- Connects the neutral supply screw to a plug pin of a solenoid coil, and to a signal lamp.
- Datum: the M3 terminal screw's axis on top of an insulating block; X toward the coil, Y away from the line terminal.
- The screw clamps wires under a 7 mm square washer.
- The block's front edge is at X 8.9.
- Coil pin: 2.5 mm, tapered over the first 1 mm, pushed in along -X until its tip is at X 16.9. Its axis is at Y -1.2 and its top at Z -10.75.
- A 2.2 mm tapping screw, 6.3 mm from the terminal screw toward the pin, holds the contact while no wire is clamped.
- The lamp's thin lead is soldered on the +Y side, away from any part that flexes.
- 0.41 A held, 1.5 A at switch-on; about 5 N on the pin; vibration.
- 100,000 a year.

One strip can be terminal, spring and solder tag together, with no joint between them. Phosphor bronze conducts, springs and takes solder. It is stamped from 0.6 mm strip and tinned.

The head is 7 mm wide under the washer and tapers to a 3.4 mm leg. The leg drops 11 mm over the block's front and turns forward above the pin. Its last 3.5 mm rises at 30°, so the pin slides under.

The foot lies 0.3 mm into the pin's place and is set a further 3° down in forming. Together that bends it 0.7 mm, for an estimated 5 N. So bent, the foot tips up a little and rests where the pin's taper ends, at X 17.9. The bending is worst at the edge of the tapping screw's 4.2 mm head, at X 8.4: 5 N x 9.5 mm over 0.204 mm³ is 233 MPa, well within hard bronze.

The tag stands on the outer side of the screwed-down head, with a 0.8 mm eye for the lead. No solder lies on the spring. Bends have a 1.2 mm inner radius, twice the thickness.

The model, in OpenSCAD:

```openscad
// Neutral contact, drawn straight along its own X from the terminal screw's axis.
// In place it is turned 3.5 degrees about that axis, toward -Y, which brings its foot over the pin.
// The foot is drawn level, without the further 3 degrees that it is set down in forming.

$fn = 96;

BODY_H = 45;
AXIS_Z = 22;
PIN_D = 2.5;
PIN_Z = 28;
BOX_FLOOR = 3;
SCREW_HOLE_D = 3.3;
TB_L = 25;
TB_H = 14;
CLAMP_W = 7;
LIVE_X = 3.6;
STRIP_T = 0.6;
CONTACT_W = 3.4;
CONTACT_R = 1.2;
FIX_X = 6.3;
FIX_HOLE_D = 2.4;
CONTACT_KNEE = 20;
CONTACT_TIP = 3.5;
TIP_ANGLE = 30;
CONTACT_BITE = 0.3;
CONTACT_RUN = TB_L / 2 - LIVE_X + CONTACT_R + STRIP_T / 2;
CONTACT_DROP = BODY_H + BOX_FLOOR + TB_H - (AXIS_Z + PIN_Z + PIN_D / 2 - CONTACT_BITE);
// solder tag for the lamp, on the contact's fixed head
TAG_X = 6.9;
TAG_Y = 4.6;
TAG_W = 3;
EYE_Z = 3.4;
EYE_D = 0.8;

eps = 0.01;

function heading(a, b) = atan2(b[1] - a[1], b[0] - a[0]);
function left(h) = [-sin(h), cos(h)];

// The path with its corners rounded to radius r, shifted to its left by d
function strip_edge(path, r, d) = let (last = len(path) - 1) [
    path[0] + d * left(heading(path[0], path[1])),
    for (i = [1 : last - 1])
        let (
            h = heading(path[i - 1], path[i]),
            turn = heading(path[i], path[i + 1]) - h,
            s = sign(turn),
            centre = path[i] - r * tan(abs(turn) / 2) * [cos(h), sin(h)] + s * r * left(h),
            steps = ceil($fn * abs(turn) / 360)
        )
        for (k = [0 : steps])
            centre + (d - s * r) * left(h + turn * k / steps),
    path[last] + d * left(heading(path[last - 1], path[last]))
];

// A strip along the corner points of its middle line, seen from the side.
module bent_strip(path, radius, width) {
    upper = strip_edge(path, radius + STRIP_T / 2, STRIP_T / 2);
    lower = strip_edge(path, radius + STRIP_T / 2, -STRIP_T / 2);
    rotate([90, 0, 0])
        linear_extrude(width, center = true)
            polygon(concat(upper, [for (i = [len(lower) - 1 : -1 : 0]) lower[i]]));
}

TOP = STRIP_T / 2;
CONTACT_PATH = [
    [0, TOP],
    [CONTACT_RUN, TOP],
    [CONTACT_RUN, TOP - CONTACT_DROP],
    [CONTACT_KNEE, TOP - CONTACT_DROP],
    [CONTACT_KNEE + CONTACT_TIP * cos(TIP_ANGLE), TOP - CONTACT_DROP + CONTACT_TIP * sin(TIP_ANGLE)]
];
TAG_PATH = [[0, TOP], [TAG_Y, TOP], [TAG_Y, EYE_Z]];

module contact_head() {
    half = CLAMP_W / 2;
    neck = TB_L / 2 - LIVE_X - 0.5;
    polygon([
        [-half, -half], [half, -half], [neck, -CONTACT_W / 2],
        [neck, CONTACT_W / 2], [half, half], [-half, half]
    ]);
}

module contact_holes() {
    circle(d = SCREW_HOLE_D);
    translate([FIX_X, 0]) circle(d = FIX_HOLE_D);
}

side = 1;

difference() {
    union() {
        bent_strip(CONTACT_PATH, CONTACT_R, CONTACT_W);
        linear_extrude(STRIP_T) contact_head();
        translate([TAG_X, 0, 0])
            rotate([0, 0, side * 90])
                bent_strip(TAG_PATH, CONTACT_R, TAG_W);
        translate([TAG_X, side * TAG_Y, EYE_Z])
            rotate([90, 0, 0])
                cylinder(h = STRIP_T, d = TAG_W, center = true);
    }
    translate([TAG_X, side * TAG_Y, EYE_Z])
        rotate([90, 0, 0])
            cylinder(h = STRIP_T + 2 * eps, d = EYE_D, center = true);
    translate([0, 0, -eps])
        linear_extrude(STRIP_T + 2 * eps) contact_holes();
}
```
